A laboratory vacuum manifold drains three valves, each of 4.2 mm bore, through one end of its header, and this fitting joins that end to a hose of 9.5 mm bore. Measured from the header's flat end face, there is a G1/4 internal thread from 2.8 to 17 mm deep, and a mouth recess 14.4 mm across and 2.8 mm deep for an O-ring of 11 mm bore and 2 mm cord; the face is free for a stop outside 15 mm diameter, and the fitting is tightened by spanner to about 6 N m. It must hold 85 kPa of vacuum, leave nothing standing into the header beyond the thread, and bear water, ethanol and steam at 121 °C; 1,500 are needed a year.

The fitting must seal at the header, grip the hose and pass the flow of three valves. I turn it from 17 mm hexagon bar in 316 stainless, so the spanner flats need no milling.

The stub is 17 mm long and ends level with the thread. Its 11.2 mm relief leaves (14.4 − 11.2) / 2 = 1.6 mm for the 2 mm O-ring, a 20% squeeze. A 16.8 mm washer face lands on the header outside the recess, so metal takes the tightening load.

The 7 mm bore has 38 mm² against 42 mm² for the three valves together, and leaves a 2.1 mm wall at the relief. A 9 mm nose enters the hose. Five crests of 11.5 mm then stretch it by 21%; the outer four have steep sides towards the hexagon, so the hose slides on more easily than off.

CAD program (build123d, mm):

```python
"""Hose barb."""

from math import radians, tan
from build123d import *

G_D = 13.16
G_RELIEF_D = 11.2
G_RELIEF_L = 3
G_STUB = 17
HEX_AF = 17
HEX_END = 14
WASHER_FACE_D = 16.8
WASHER_FACE_L = 3
BARB_L, BARB_D, BARB_ROOT, BARB_BORE, BARB_PITCH, BARBS = 56, 11.5, 10.2, 7, 6, 5


def outline(points, plane=Plane.XZ):
    """A closed sketch through the corners; a third number rounds a corner."""
    with BuildSketch() as sketch:
        with BuildLine():
            Polyline([p[:2] for p in points], close=True)
        make_face()
        for a, b, radius in (p for p in points if len(p) == 3):
            fillet(sketch.vertices().sort_by_distance((a, b, 0))[0], radius)
    return plane * sketch.sketch


def stub(shoulder):
    """A G1/4 stub below a shoulder, from its tip: chamfer, thread, relief."""
    r, tip, relief = G_D / 2, shoulder - G_STUB, shoulder - G_RELIEF_L
    return [(r - 1, tip), (r, tip + 1), (r, relief), (G_RELIEF_D / 2, relief), (G_RELIEF_D / 2, shoulder)]


def hex_blank(end):
    """The turned outline of a washer face, and of the hexagon behind it with its corners chamfered at 30 degrees."""
    face, flat, corner, chamfer = WASHER_FACE_D / 2, HEX_AF / 2, HEX_AF / 2 + 1.5, 1.5 * tan(radians(30))
    return [(face, 0), (face, WASHER_FACE_L), (corner, WASHER_FACE_L + chamfer), (corner, end - chamfer), (flat, end)]


RIDGES = [p for k in range(BARBS, 0, -1) for z in [BARB_L - k * BARB_PITCH] for p in ((BARB_D / 2, z), (BARB_ROOT / 2, z + BARB_PITCH - 0.8))][:-1]
BARB_ROOT_CONE = [(BARB_D / 2 + 1.5, HEX_END), (BARB_D / 2, HEX_END + 3)]
BARB_NOSE = [*RIDGES, (BARB_ROOT / 2 - 0.1, BARB_L - 0.5), (BARB_ROOT / 2 - 0.6, BARB_L)]

with BuildPart() as barb:
    revolve(outline([(BARB_BORE / 2, -G_STUB), *stub(0), *hex_blank(HEX_END), *BARB_ROOT_CONE, *BARB_NOSE, (BARB_BORE / 2, BARB_L)]), Axis.Z)
    with BuildSketch():
        RegularPolygon(HEX_AF / 2, 6, major_radius=False)
    extrude(amount=BARB_L, both=True, mode=Mode.INTERSECT)

result = barb.part
```
